A toy throws foam discs, 41 mm across and 5 mm thick, by pinching them between a driven roller and a free one. This note is for the free one.

It turns on a fixed 2 mm steel pin. The driven roller is 20 mm across, its axis 59.4 mm away, and the disc passes between them. The disc should be squeezed by 1 to 2 mm in all. Along the pin, the room is from 0.35 to 6 mm above the channel's floor, on which the disc slides. Channel walls come within 11 mm of the pin's axis.

Allow 5 N of side load from the foam. Each shot sets the roller turning from rest, so it should be light and turn easily. No lubrication on the rim, please. Quantity: 100,000 a year.

The squeeze sets the diameter. At 20 mm the gap is 59.4 − 10 − 10 = 39.4 mm, which pinches the 41 mm disc by 1.6 mm.

Each disc has to set this roller turning, and a light one rubs the foam less. I mould it in acetal as a thin wheel: rim 1.3 mm, web 1.4 mm, hub wall 1.5 mm. The walls are nearly even, so it cools round, and the web in the middle lets both sides draw alike.

Acetal runs dry on the steel pin, so no bearing or grease comes near the foam. The bore is 2.2 mm, which gives 0.2 mm of play. Between its lead-ins it bears on 4.4 mm of the pin. Under 5 N the pressure is 5 / (2 × 4.4) = 0.57 MPa, and only for an instant.

The 5 mm width matches the disc and leaves 0.65 mm of end play. The rim falls by 0.05 mm from its middle to each edge, as draft for the mould.

The part in CadQuery (millimetres):

```python
"""Idler roller. Z runs up the pin from the roller's lower face, which lies 0.35 to 1 mm above the channel's floor."""

import cadquery as cq

CORNER = 0.7
PLAY = 0.2  # of the bore on the steel pin
LEAD_IN = 0.3  # at the mouth of every bore
GEAR_PIN = 2
FOAM_DISC_THICK = 5
LAUNCH_ROLLER = 20

diameter = LAUNCH_ROLLER
width = FOAM_DISC_THICK
bore = GEAR_PIN + PLAY
rim = 1.3
hub = 1.5
web = 1.4

r, inner, low, high = diameter / 2, bore / 2 + hub, (width - web) / 2, (width + web) / 2
face = ((bore / 2, LEAD_IN), (bore / 2 + LEAD_IN, 0), (inner, 0), (inner + 0.15, low), (r - rim - 0.15, low), (r - rim, 0))
tread = ((r - 0.05, 0), (r, width / 2), (r - 0.05, width))
outline = (
    cq.Sketch()
    .polygon([*face, *tread, *((x, width - z) for x, z in reversed(face)), face[0]])
    .vertices(cq.selectors.BoxSelector((inner, low - 0.01, -1), (r - rim, high + 0.01, 1)))
    .fillet(CORNER)
)
wheel = cq.Workplane("XZ").placeSketch(outline).revolve(360, (0, 0, 0), (0, 1, 0))

result = wheel
```
